This cross-member ties the two front uprights of a wall cabinet together and forms the sill behind its door. The same piece is used at top and bottom. Datum: y back from the frame's front face, z up from the tray's outer face, x from the centre.

- Uprights: bottom ends at z = 38, inner edges at x = ±275; a lip runs back along that edge to y = 12.
- Beams running to the rear: webs at x = ±251, starting at y = 17, from z = 1.2 to 38.
- Tray: 1.2 mm sheet below; its front ledge, top face at z = 38, reaches back to y = 1.
- Door: its edge is at z = 41 and its back at y = -3. The gap under it should not look straight into the cabinet.
- Permanent joints to uprights and beams, made in a jig.
- Quantity: 6,000 a year, indoor use.

The section is a stepped sill: a 20 mm foot on the tray, a web at y = 29, a top flange at z = 38 level with the upright's end, and an upstand to z = 49. The upstand overlaps the door's edge by 8 mm, which closes the view through the gap. It is set back 1.5 mm and so clears the tray's ledge by 0.5 mm.

The flange runs 6 mm past each upright's inner edge, and the upright's lip stands on these ears, which sets its height in the jig. Foot and web are cut away beyond x = ±251, where the rearward beams begin.

I use 1.21 mm DC01, pierced and blanked in a die, with three brake bends, then welded and powder coated with the frame. Being the same at both ends, one part fits top and bottom. The flange also has 23 holes of 5.5 mm at 20 mm pitch.

CAD program (CadQuery, mm):

```python
"""Front beam. About the frame's front face and the tray's outer face; the uprights stand on its ears."""

import cadquery as cq

T = 1.21
CLEAR = {4: 4.5, 5: 5.5, 6: 7}
WIDTH = 598
FRAME_D = 573
SKIRT = 38
SIDE = WIDTH / 2
END = FRAME_D / 2
POST_W = 24
BEAM_X = 251
BEAM_L = 539
UPSTAND = 49
BEAM_PITCH = 20
CROSS_L, CROSS_D, CROSS_SET, CROSS_EAR, CROSS_HOLES, CROSS_HOLE_Y = WIDTH - 2 * POST_W, 29, 1.5, 6, 23, 19.5
CROSS_FOOT, CROSS_NOTCH = 20, END - BEAM_L / 2


def block(x, y, z):
    """The box between three pairs of limits."""
    return cq.Workplane("XY").box(x[1] - x[0], y[1] - y[0], z[1] - z[0], centered=False).translate((x[0], y[0], z[0]))


lip = CROSS_SET + T

# Folded sheet: foot, front, top and upstand
beam = (
    cq.Workplane("YZ")
    .polyline([
        (CROSS_D - CROSS_FOOT, T),
        (CROSS_D, T),
        (CROSS_D, SKIRT),
        (lip, SKIRT),
        (lip, UPSTAND),
        (CROSS_SET, UPSTAND),
        (CROSS_SET, SKIRT - T),
        (CROSS_D - T, SKIRT - T),
        (CROSS_D - T, 2 * T),
        (CROSS_D - CROSS_FOOT, 2 * T),
    ])
    .close()
    .extrude(CROSS_L / 2 + CROSS_EAR, both=True)
)

# Bends: T inside, 2 * T outside
for y, z, radius in (
    (CROSS_D - T, 2 * T, T),
    (CROSS_D, T, 2 * T),
    (CROSS_D - T, SKIRT - T, T),
    (CROSS_D, SKIRT, 2 * T),
    (lip, SKIRT, T),
    (CROSS_SET, SKIRT - T, 2 * T),
):
    beam = beam.edges(cq.selectors.NearestToPointSelector((0, y, z))).fillet(radius)

# Notches that leave the ears
for notch in (
    block((BEAM_X, SIDE), (CROSS_NOTCH, CROSS_D), (0, SKIRT)),
    block((BEAM_X, SIDE), (0, CROSS_D), (0, SKIRT / 2)),
    block((CROSS_L / 2, SIDE), (0, lip + T), (0, UPSTAND)),
):
    beam = beam.cut(notch).cut(notch.mirror("YZ"))

# Row of holes through the top
holes = (
    cq.Workplane("XY", origin=(0, CROSS_HOLE_Y, SKIRT - T))
    .rarray(BEAM_PITCH, 1, CROSS_HOLES, 1)
    .circle(CLEAR[5] / 2)
    .extrude(T)
)

result = beam.cut(holes)
```
